At the rear of a motor's stator, something must keep the winding off the steel and carry a sensor board. The stack's rear face is the datum. It has twelve teeth 3.4 mm wide, the first at 0 degrees, a 29 mm bore and a lug 3 mm wide out to a 27 mm radius at 30 degrees. The slots between the teeth are 2.2 mm wide at the mouth, widen behind the teeth's shoes at 15.3 to 15.8 mm from the axis, and end in flat floors at 23.7 mm. Slot linings stand 1.2 mm out of it. On each tooth a coil fills the radii from 16.4 to 22 mm and rises to 4.2 mm. The board is a ring, 50.6 mm outside and 1.6 mm thick, with its near face at 6.5 mm and three 1.7 mm holes at a 23.6 mm radius, at 60, 150 and 300 degrees. The shell round it has a 51.2 mm bore with a groove for the lug. The winding gets hot and the wire is pulled tight round each tooth; 20,000 a year.

The piece must insulate, stay stiff under a tight hot wire and hold a board, all in one. Glass-filled nylon, injection-moulded, does that, and pegs of it can be melted over.

A plate 1.2 mm thick copies the teeth and slots, level with the ends of the linings. Each tooth has two guards, 1.1 mm thick and rising to 4.5 mm, just above the coil. They stand 0.1 mm clear of it at each side and stop the turns from sliding off. They taper by 1 degree so that they leave the mould.

Three posts of 2.6 mm rise to 6.5 mm and set the board's height, 2.3 mm clear of the coils. Pegs of 1.4 mm go on through the board and are staked to heads 2.6 mm wide. The uneven spacing of the holes lets the board fit one way only. The lug matches the stack's, so the shell's groove fixes the angle of the board as well.

CAD program (FreeCAD, mm):

```python
"""Rear insulator."""

import math

import FreeCAD as App
import Part
from FreeCAD import Vector

SLOTS = 12
STATOR_BORE = 29
TOOTH_W = 3.4
SLOT_MOUTH = 2.2
SHOE_TIP, SHOE_ROOT, SLOT_FLOOR, SLOT_CORNER = 15.3, 15.8, 23.7, 0.6
CLOCK_ANGLE = 30
CLOCK_W = 3
CLOCK_R = 27
INSULATOR_D, INSULATOR_T, GUARD_H, GUARD_T = 50.4, 1.2, 4.5, 1.1
COIL_IN = 16.4
COIL_OUT = 22
COIL_PLAY = 0.1
POST_R, POST_D, POST_H, PEG_D, PEG_HEAD = 23.6, 2.6, 6.5, 1.4, (2.6, 0.5)
POST_ANGLES = (60, 150, 300)  # the board fits its posts one way only
BOARD_T = 1.6

ORIGIN = Vector(0, 0, 0)
AXIS_Z = Vector(0, 0, 1)


def tan(degrees):
    return math.tan(math.radians(degrees))


def polar(r, degrees):
    return r * math.cos(math.radians(degrees)), r * math.sin(math.radians(degrees))


def outline(points, z=0.0):
    """A closed wire at height z; a third number rounds that corner."""
    corners = [Vector(p[0], p[1], z) for p in points]
    pieces = []  # (start, end, arc or None) of each corner
    for i, point in enumerate(points):
        corner = corners[i]
        if len(point) < 3:
            pieces.append((corner, corner, None))
            continue
        radius = point[2]
        back = (corners[i - 1] - corner).normalize()
        ahead = (corners[(i + 1) % len(corners)] - corner).normalize()
        half = back.getAngle(ahead) / 2
        start = corner + back * (radius / math.tan(half))
        end = corner + ahead * (radius / math.tan(half))
        middle = corner + (back + ahead).normalize() * (radius / math.sin(half) - radius)
        pieces.append((start, end, Part.Arc(start, middle, end).toShape()))
    edges = []
    for i, (start, end, arc) in enumerate(pieces):
        if arc:
            edges.append(arc)
        edges.append(Part.LineSegment(end, pieces[(i + 1) % len(pieces)][0]).toShape())
    return Part.Wire(edges)


def panel(z, u0, u1, v0, v1, radius):
    return outline([(u0, v0, radius), (u1, v0, radius), (u1, v1, radius), (u0, v1, radius)], z)


def drafted_panel(z, u0, u1, v0, v1, radius, amount, angle):
    """A prism that narrows by that angle as it rises."""
    inset = amount * tan(angle)
    bottom = panel(z, u0, u1, v0, v1, radius)
    top = panel(z + amount, u0 + inset, u1 - inset, v0 + inset, v1 - inset, radius - inset)
    return Part.makeLoft([bottom, top], True, True)


def prism(wire, height):
    return Part.Face(wire).extrude(Vector(0, 0, height))


def clock_corners():
    """The stator's lug as (x, y, corner radius), before its turn to CLOCK_ANGLE."""
    root, tip, half = SLOT_FLOOR + 0.5, CLOCK_R, CLOCK_W / 2
    return [(root, -half), (tip, -half, 0.5), (tip, half, 0.5), (root, half)]


SLOT_ANGLES = [(k + 0.5) * 360 / SLOTS for k in range(SLOTS)]


def slot_half(u):
    """Half the width of a slot at u along its middle."""
    return u * tan(180 / SLOTS) - TOOTH_W / 2 / math.cos(math.pi / SLOTS)


def slot_corners():
    half = [(STATOR_BORE / 2 - 1, SLOT_MOUTH / 2), (SHOE_TIP, SLOT_MOUTH / 2), (SHOE_ROOT, slot_half(SHOE_ROOT)), (SLOT_FLOOR, slot_half(SLOT_FLOOR), SLOT_CORNER)]
    return [(u, -v, *r) for u, v, *r in half] + half[::-1]


def slotted_ring(outside, bore, height):
    ring = Part.makeCylinder(outside / 2, height).cut(Part.makeCylinder(bore / 2, height))
    slot = prism(outline(slot_corners()), height)
    return ring.cut([slot.rotated(ORIGIN, AXIS_Z, a) for a in SLOT_ANGLES])


def insulator():
    """A plate on the end of the stack, with two guards for each coil."""
    plate = slotted_ring(INSULATOR_D, STATOR_BORE + 0.6, INSULATOR_T)
    guards = []
    for t in (COIL_IN - COIL_PLAY - GUARD_T, COIL_OUT + COIL_PLAY):
        guard = drafted_panel(INSULATOR_T, t, t + GUARD_T, 0.1 - TOOTH_W / 2, TOOTH_W / 2 - 0.1, 0.3, GUARD_H - INSULATOR_T, 1)
        guards += [guard.rotated(ORIGIN, AXIS_Z, k * 360 / SLOTS) for k in range(SLOTS)]
    return plate.multiFuse(guards).removeSplitter()


def rear_insulator():
    """With the stator's lug, and three posts for the board. The pegs are drawn as melted over the board."""
    head_d, head_h = PEG_HEAD
    top = POST_H + BOARD_T
    profile = [
        (0, INSULATOR_T),
        (POST_D / 2 + 0.1, INSULATOR_T),
        (POST_D / 2, POST_H),
        (PEG_D / 2, POST_H),
        (PEG_D / 2, top),
        (head_d / 2, top),
        (head_d / 2, top + head_h),
        (0, top + head_h),
        (0, INSULATOR_T),
    ]
    post = Part.Face(Part.makePolygon([Vector(r, 0, z) for r, z in profile])).revolve(ORIGIN, AXIS_Z, 360)
    lug = prism(outline(clock_corners()), INSULATOR_T).rotated(ORIGIN, AXIS_Z, CLOCK_ANGLE)
    posts = [post.translated(Vector(*polar(POST_R, a), 0)) for a in POST_ANGLES]
    return insulator().multiFuse([lug] + posts).removeSplitter()


result = rear_insulator()
Part.show(result)
```
